Two bevel pinions, side by side, drive the wheels of a pipe crawler. This part carries their bearings inside the hull. 200 a year are needed.

Datum: x from the centre plane, z from the pinion axes, y forward from the front face of the motor plate.

1. Pinion axes at x ±16.25. Each shaft has a 17 x 26 x 5 bearing at y 0 to 5 and a 10 x 26 x 8 bearing at y 18 to 26.
2. At peak torque the rear bearing takes 0.7 kN and the front one 1.6 kN, in opposite directions.
3. The motor plate has 3.4 mm holes at x ±29.5, z ±16.5, and 3 mm dowel holes at x 0, z ±15. It must stay in line with the bearings.
4. The hull bay is 66 mm wide with its ceiling at z 20. Each side wall has 5 mm holes at y 13.75, z ±15, through 4.8 mm of metal.
5. Bevel teeth begin at y 33.5; the pinions' hubs, 17 mm across, reach back to y 26.5.
6. Dry inside, and removable from below.

The gear mesh depends on both bearings of a pinion sharing one line, so each pair sits in a single 26 mm bore, made in one set-up with the dowel holes. The bore is 26.1 mm deep and leaves 0.1 mm of end play. A 23 mm opening beyond it forms the shoulder.

The block is 6061, milled from plate, 65.9 x 39.6 x 27.5 mm. It clears the ceiling by 0.2 mm, so only its screws place it. These are four shoulder screws in reamed 5 mm holes in the edges, with M4 threads behind.

The net load is 0.9 kN per pinion, with a couple of 1.6 x 8.25 + 0.7 x 11.25 = 21 N m. If both pinions act the same way, each screw sees 0.45 kN vertically and 0.7 kN lengthwise, together 835 / 19.6 = 43 MPa of shear. Four M3 threads and two dowel holes take the motor plate.

CAD program (build123d, mm):

```python
"""Motor bulkhead. Each pinion's two bearings lie in one bore. Four shoulder screws in reamed holes place it and take the tooth forces in shear.
x and z are as in the brief; y runs from the hull's rear face, so the motor plate's front face is at y 341"""

import math
from build123d import *

TUB_X = 42
BAY_X = 33
CEILING = 20
TIGHT = 0.02  # seats of dowels (R6)
END_PLAY = 0.1
MOTOR_X = 16.25
MOTOR_Y = 336
MOTOR_PLATE_T, BULKHEAD_T, RING_SHOULDER = 5, 27.5, 23
BULKHEAD_Y = MOTOR_Y + MOTOR_PLATE_T
BULKHEAD_Z = CEILING - 0.2  # clear of the ceiling, so that only its fitted screws place it
PINION_BEARING = (10, 26, 8)
PINION_SEAT = 23
PINION_STOP = PINION_SEAT + PINION_BEARING[2]
SHOULDER, SHOULDER_SINK = (5, 8), 4.2  # the bulkhead's fitted screws: diameter and length of the shoulder
PITCH = {2: 0.4, 2.5: 0.45, 3: 0.5, 4: 0.7, 5: 0.8, 6: 1}
WAYS = {"+X": (1, 0, 0), "-X": (-1, 0, 0), "+Y": (0, 1, 0), "-Y": (0, -1, 0), "+Z": (0, 0, 1), "-Z": (0, 0, -1)}
SIDES = (1, -1)  # right, left


def on(way, level, spots):
    """Places on a face that looks along way; spots are the other two coordinates, in the order x, y, z."""
    k = "XYZ".index(way[1])
    return [Location(Plane((*spot[:k], level, *spot[k:]), z_dir=WAYS[way])) for spot in spots]


def both(level, spots):
    """The same places on the right and the left face."""
    return on("+X", level, spots) + on("-X", -level, spots)


def corners(u, v):
    return [(a * u, b * v) for a in SIDES for b in SIDES]


def within(frames, places):
    return [frame * place for frame in frames for place in places]


def up(z):
    return Pos(0, 0, z)


def frame_at(origin, z_dir, x_dir):
    return Location(Plane(origin, x_dir=x_dir, z_dir=z_dir))


FLIP = Rot(180, 0, 0)
MOTORS = [frame_at((s * MOTOR_X, MOTOR_Y, 0), (0, 1, 0), (s, 0, 0)) for s in SIDES]
BULKHEAD_SCREWS = both(TUB_X - SHOULDER_SINK, [(BULKHEAD_Y + BULKHEAD_T / 2, s * 15) for s in SIDES])
MOTOR_PLATE_SCREWS = on("-Y", MOTOR_Y, corners(29.5, 16.5))
MOTOR_PLATE_DOWELS = on("-Y", BULKHEAD_Y, [(0, s * 15) for s in SIDES])


def chamfered(points):
    """Corner points; a third figure breaks that corner by so much."""
    out = []
    for k, (u, v, *size) in enumerate(points):
        for other in (points[k - 1], points[(k + 1) % len(points)]) if size else ():
            share = size[0] / math.dist((u, v), other[:2])
            out.append((u + (other[0] - u) * share, v + (other[1] - v) * share))
        out += [] if size else [(u, v)]
    return out


def polygon(plane, *points):
    return plane * Face(Wire.make_polygon(chamfered(points)))


def half_section(*points):
    """Half the section of a round piece, from (diameter, z) or (diameter, z, chamfer)."""
    return polygon(Plane.XZ, *[(d / 2, *rest) for d, *rest in points])


def symmetric(*points):
    """A right half, from the bottom up, and its mirror image."""
    return [*points, *[(-u, *rest) for u, *rest in reversed(points)]]


def holes(places, *steps):
    """A round hole at each place, from (diameter, depth) steps."""
    points = [(0, -steps[0][1]), *[(d, -depth) for d, depth in steps]] + ([(0, -steps[-1][1])] if steps[-1][0] else [])
    tool = Solid.revolve(half_section(*points), 360, Axis.Z)
    add([tool.moved(place) for place in places], mode=Mode.SUBTRACT)


def plain(d, depth, start=0):
    return (d, start), (d, start + depth)


def drilled(d, depth, start=0):
    return *plain(d, depth, start), (0, start + depth + 0.3 * d)


def seat(d, depth, start=0, lead=0.5):
    return (d + 2 * lead, start), (d, start + lead), (d, start + depth)


def tapped(d, depth, start=0):
    """A blind thread, with two pitches of core hole under it."""
    return *plain(d, depth, start), *drilled(d - PITCH[d], 2 * PITCH[d], start + depth)


def bulkhead_outline(y, play):
    return polygon(Plane.XZ.offset(-y), *symmetric((BAY_X - play, -BULKHEAD_Z, 1), (BAY_X - play, BULKHEAD_Z, 1)))


play, depth = 0.05, PINION_STOP + END_PLAY - MOTOR_PLATE_T
with BuildPart() as block:
    extrude(bulkhead_outline(BULKHEAD_Y, play), amount=BULKHEAD_T, dir=WAYS["+Y"])
    holes(within(MOTORS, [up(MOTOR_PLATE_T) * FLIP]), *seat(PINION_BEARING[1], depth), *plain(RING_SHOULDER, BULKHEAD_T - depth, depth))
    holes(MOTOR_PLATE_SCREWS, *tapped(3, 6, MOTOR_PLATE_T))
    holes(MOTOR_PLATE_DOWELS, *drilled(3 - TIGHT, 6.5))
    edge = TUB_X - SHOULDER_SINK - BAY_X + play
    holes(BULKHEAD_SCREWS, *seat(SHOULDER[0], 3.7, edge, lead=0.3), *tapped(4, 8, edge + 3.7))

result = block.part
```
